- Needed: the piece between the two bearings of a wheelchair's caster wheel, 20 a year.
- Bearings: 6000, 10 mm bore, inner ring 15.1 mm outside.
- The shoulders behind their outer rings are 27.8 mm apart.
- An M10 axle bolt runs through and clamps the inner rings, with up to 15 kN.
- The hub leaves a 22 mm passage between the bearings.
- The wheel must turn freely however hard the axle nut is tightened.
- Sealed from most dirt, but not from damp.

If the inner rings could be squeezed closer than the outer ones, the axle nut would load the balls sideways. So the spacer is 28.0 mm long, 0.2 mm more than the distance between the shoulders. The clamp force then runs straight through inner rings and spacer, and the bearings stop on the spacer instead of on the hub.

The outside is 15 mm, just inside the inner ring's 15.1, so it cannot rub on a seal. The 10.2 mm bore slides over the bolt. With 0.3 mm chamfers, the end faces keep about 71 mm², and 15 kN makes 211 MPa there. Cold-drawn free-cutting steel carries that; soft aluminium would creep and lose the clamp.

It is turned from bar and zinc-plated. The length and the squareness of the ends are what matter.

The model, in CadQuery:

```python
"""Hub spacer."""

import cadquery as cq

BEARING_WIDTH = 8  # 6000 bearing
CASTER_HUB = 22
SPACER_D = 15
BORE = 10.2
EDGE = 0.3

HUB_SEAT_Z = CASTER_HUB - BEARING_WIDTH

result = (
    cq.Workplane("XY")
    .circle(SPACER_D / 2)
    .circle(BORE / 2)
    .extrude(2 * HUB_SEAT_Z)
    .faces("<Z or >Z")
    .edges()
    .chamfer(EDGE)
)
```
